We need the fore-and-aft member of a rover's side frame, 400 a year. It joins a central bracket to a wheel leg at each end.

Datum: the middle of its inner side face. The bracket's two flat arms, 20 mm high, lie against that face, with M5 screws 61 mm ahead of and behind the datum. The legs bolt on from below with M5 screws, in two lines 10 and 30 mm outboard of the face, 112 and 137 mm from the middle. Their upper faces lie 10 mm below the datum. The tyres' tops are 22 mm below it.

A 4 mm motor cable has to run along the member, protected from knocks. At worst one wheel carries the whole rover, 118 N, 147.5 mm from the middle. It works outdoors, in mud and rain.

Two lines of screws 20 mm apart match a stock 20 x 40 V-slot extrusion laid flat, so I buy the section and saw it to 290 mm. Slot nuts slide in from the ends and take the legs' screws without any tapping. The ends reach 8 mm past the last screws.

The bending moment at the bracket's screws is 118 x 86.5 = 10.2 N m. Counting only the top and bottom skins, about 740 mm³, that is 14 MPa.

Two 5.5 mm cross holes take the bracket's screws. From the outer side they are opened to 9 mm, down to the slot's floor at 6.1 mm, so an M5 cap head sits below the surface. The cable lies in the lower inner slot, whose mouth is 6.2 mm wide. It opens downward and would let a 4 mm cable drop out, so three plastic clips snap into it and hold the cable up. Black anodising protects the 6063 outdoors.

CAD program (FreeCAD, mm):

```python
"""Rail. The origin is the middle of the section and of the length, 20 mm outboard of the brief's datum. x points outboard, y runs along the rail and z is up."""

import FreeCAD as App
import Part
from FreeCAD import Vector

SIDES = (1, -1)
CLEAR = {2.5: 2.9, 3: 3.4, 4: 4.5, 5: 5.5}
RAIL_W = 40
RAIL_H = 20
RAIL_LENGTH = 290
CROSS_Y = 61
SLOT_MOUTH, SLOT_W, SLOT_LIP, SLOT_DEPTH, SLOT_FLOOR, CORE_D, SPOT_D = 6.2, 11, 1.8, 6.1, 5.6, 4.2, 9  # V-slot 2040


def bar(points):
    """A closed figure in x and z, extruded over the length of the rail."""
    corners = [Vector(x, -RAIL_LENGTH / 2, z) for x, z in points]
    face = Part.Face(Part.makePolygon(corners + corners[:1]))
    return face.extrude(Vector(0, RAIL_LENGTH, 0))


def mirrored(half):
    """The corners of a figure that is symmetric about its second axis."""
    return half + [(-x, y) for x, y in reversed(half)]


def across(half):
    """The corners of a figure that is symmetric about its first axis."""
    return half + [(x, -y) for x, y in reversed(half)]


def rail_outline():
    """The corners of the V-slot 2040 section, and those of its middle void."""
    mouth, width, floor, half = SLOT_MOUTH / 2, SLOT_W / 2, SLOT_FLOOR / 2, RAIL_H / 2
    slot = mirrored([(mouth + 1.5, 0), (mouth, 1.5), (mouth, SLOT_LIP), (width, SLOT_LIP), (width, SLOT_DEPTH - width + floor), (floor, SLOT_DEPTH)])
    side = [(half + u, half - depth) for u, depth in slot] + [(u - half, half - depth) for u, depth in slot]
    side += [(0.5 - 2 * half, half), (-2 * half, half - 0.5)] + [(depth - 2 * half, u) for u, depth in slot] + [(-2 * half, 0.5 - half), (0.5 - 2 * half, -half)]
    void = [(6.1, 2.8), (2.7, 6.2), (2.7, half - SLOT_LIP)]
    return side + [(-u, -v) for u, v in side], across(mirrored(void))


outline, void = rail_outline()
rail = bar(outline).cut(bar(void))
for s in SIDES:
    rail = rail.cut(Part.makeCylinder(CORE_D / 2, RAIL_LENGTH, Vector(s * RAIL_H / 2, -RAIL_LENGTH / 2, 0), Vector(0, 1, 0)))
for s in SIDES:
    rail = rail.cut(Part.makeCylinder(CLEAR[5] / 2, 2 * RAIL_W, Vector(-RAIL_W, s * CROSS_Y, 0), Vector(1, 0, 0)))
    rail = rail.cut(Part.makeCylinder(SPOT_D / 2, 2 * SLOT_DEPTH, Vector(RAIL_W / 2 - SLOT_DEPTH, s * CROSS_Y, 0), Vector(1, 0, 0)))

result = rail.removeSplitter()
Part.show(result)
```
